This is the moving slide of a two-jaw gripper; a finger assembly is screwed on top. Heights are from the rail's seat, x from the gripper's middle, with the jaw shut.

- Rail: a slot 13.6 mm wide, floor at 3.7, top at 12, out to x = 33. Each side has a raceway for 4 mm balls, centred 6.4 mm from the middle plane at height 8.
- Travel: 7 mm outward, without play.
- Drive: a round lever tip, 5 mm across and 5 thick, at x = 14. Its top reaches height 9.
- Finger assembly: seats at height 17, with two M4 screws at x = 8 and 22.
- A plate on each end keeps the balls in, held by an M2.5 screw at height 6.5.
- The opposite jaw mirrors this one; leave at least 6 mm between them.
- Up to 150 N of grip, 45 mm above the balls. Coolant.
- 300 a year.

Grip far above the balls tips the jaw with 150 N x 45 mm = 6.8 N·m, so it needs length. I make it 24 mm long, from x = 4 to 28, with five balls a side. Rolling between the end plates closes them up to about 4 mm apart, and the end balls then carry about 170 N each.

Balls travel half as far as the jaw, 3.5 mm. Five of them fill 20 of the 24 mm, which leaves 4.

Balls need a hard race and coolant asks for stainless, so the jaw is 420: raceways drilled in the solid, milled to size, hardened, and the raceways ground. They are gothic arches of 2.08 mm radius. Each ball touches both flanks, and a preload of 0.004 mm takes out the play. Both ends are countersunk to lead the balls in.

The body is 12 mm wide, 0.8 mm clear of the rail on each side. A pocket 5.1 mm long takes the lever tip from below, with 0.5 mm above it. The M4 threads are 6.3 mm deep.

The part in CadQuery (millimetres):

```python
"""Gripper jaw. The rail's seat, from which the brief counts its heights, is at z = 136."""

import math
import cadquery as cq

PITCH = {2.5: 0.45, 4: 0.7}
CORE = {2.5: 2.05, 4: 3.3}
RUN_OUT = 2  # pitches of plain drilling under a blind thread
RUN = 0.05  # running and locating fits
LEAD = 0.5  # lead-in chamfers and broken edges
GRIP_STROKE = 7  # a finger
PIVOT_X = 17.5
LEVER_TIP = 5
BALL_D = 4
RACE_Y = 6.4
RACE_Z = 144
RACE_MOUTH = 4.8
ARCH_R, CONTACT_ANGLE, PRELOAD = 2.08, 45, 0.004  # gothic arches: each ball bears on four points, and has no play
SLIDE_IN, SLIDE_OUT, SLIDE_W, SLIDE_LOW, SLIDE_TOP = 4, 28, 12, 140, 153
TIP_POCKET_W, TIP_POCKET_R, TIP_POCKET_Z = 6.7, 0.8, 145.5
KEEPER_SCREW_Z = 142.5
KEEPER_DEPTH = 4.5
ARM_SCREWS = (8, 22)
ARM_SCREW_DEPTH = 6.3
PX = (1, 0, 0)
NX = (-1, 0, 0)
PZ = (0, 0, 1)
SIDES = (-1, 1)


def tapped(point, out, d, depth):
    """The cutter for a blind tapped hole, from a face that looks along out, down to the drill's point."""
    core = CORE[d]
    drill = depth + RUN_OUT * PITCH[d]
    cutter = (
        cq.Workplane("XZ")
        .polyline([
            (0, 0),
            (d / 2, 0),
            (d / 2, -depth),
            (core / 2, -depth),
            (core / 2, -drill),
            (0, -drill - 0.3 * core),
        ])
        .close()
        .revolve(360, (0, 0), (0, 1))
    )
    return cutter.val().moved(cq.Plane(origin=point, normal=out).location)


TIP_X = PIVOT_X - GRIP_STROKE / 2
SLIDE_ENDS = [(SLIDE_IN, NX), (SLIDE_OUT, PX)]


def raceway(side):
    """The cutter for a gothic-arch groove along the jaw, with a lead-in at each end."""
    reach, angle = ARCH_R - (BALL_D - PRELOAD) / 2, math.radians(CONTACT_ANGLE)
    y = side * (RACE_Y + reach * math.cos(angle))
    rise = reach * math.sin(angle)
    half_width = math.sqrt(ARCH_R**2 - rise**2)
    half_height = ARCH_R - rise
    groove = (
        cq.Workplane("YZ", origin=(SLIDE_IN, 0, 0))
        .moveTo(y - half_width, RACE_Z)
        .threePointArc((y, RACE_Z + half_height), (y + half_width, RACE_Z))
        .threePointArc((y, RACE_Z - half_height), (y - half_width, RACE_Z))
        .close()
        .extrude(SLIDE_OUT - SLIDE_IN)
    )
    for x, inward in ((SLIDE_IN, PX), (SLIDE_OUT, NX)):
        mouth = cq.Solid.makeCone(
            RACE_MOUTH / 2, 0, RACE_MOUTH / 2,
            cq.Vector(x, side * RACE_Y, RACE_Z), cq.Vector(*inward),
        )
        groove = groove.union(cq.Workplane(obj=mouth))
    return groove


jaw = cq.Workplane("XY", origin=(SLIDE_IN, 0, SLIDE_LOW)).box(
    SLIDE_OUT - SLIDE_IN, SLIDE_W, SLIDE_TOP - SLIDE_LOW, centered=(False, True, False)
)

tip_pocket = (
    cq.Workplane("XY", origin=(TIP_X, 0, SLIDE_LOW))
    .rect(LEVER_TIP + 2 * RUN, TIP_POCKET_W)
    .extrude(TIP_POCKET_Z - SLIDE_LOW)
    .edges("|Z")
    .fillet(TIP_POCKET_R)
)
jaw = (
    jaw.cut(tip_pocket)
    .faces("<Z")
    .edges(cq.selectors.BoxSelector(
        (TIP_X - LEVER_TIP, -TIP_POCKET_W / 2 - 1, SLIDE_LOW - 1),
        (TIP_X + LEVER_TIP, TIP_POCKET_W / 2 + 1, SLIDE_LOW + 1),
    ))
    .chamfer(LEAD)
)

for side in SIDES:
    jaw = jaw.cut(raceway(side))
for x, out in SLIDE_ENDS:
    jaw = jaw.cut(cq.Workplane(obj=tapped((x, 0, KEEPER_SCREW_Z), out, 2.5, KEEPER_DEPTH)))
for x in ARM_SCREWS:
    jaw = jaw.cut(cq.Workplane(obj=tapped((x, 0, SLIDE_TOP), PZ, 4, ARM_SCREW_DEPTH)))

result = jaw
```
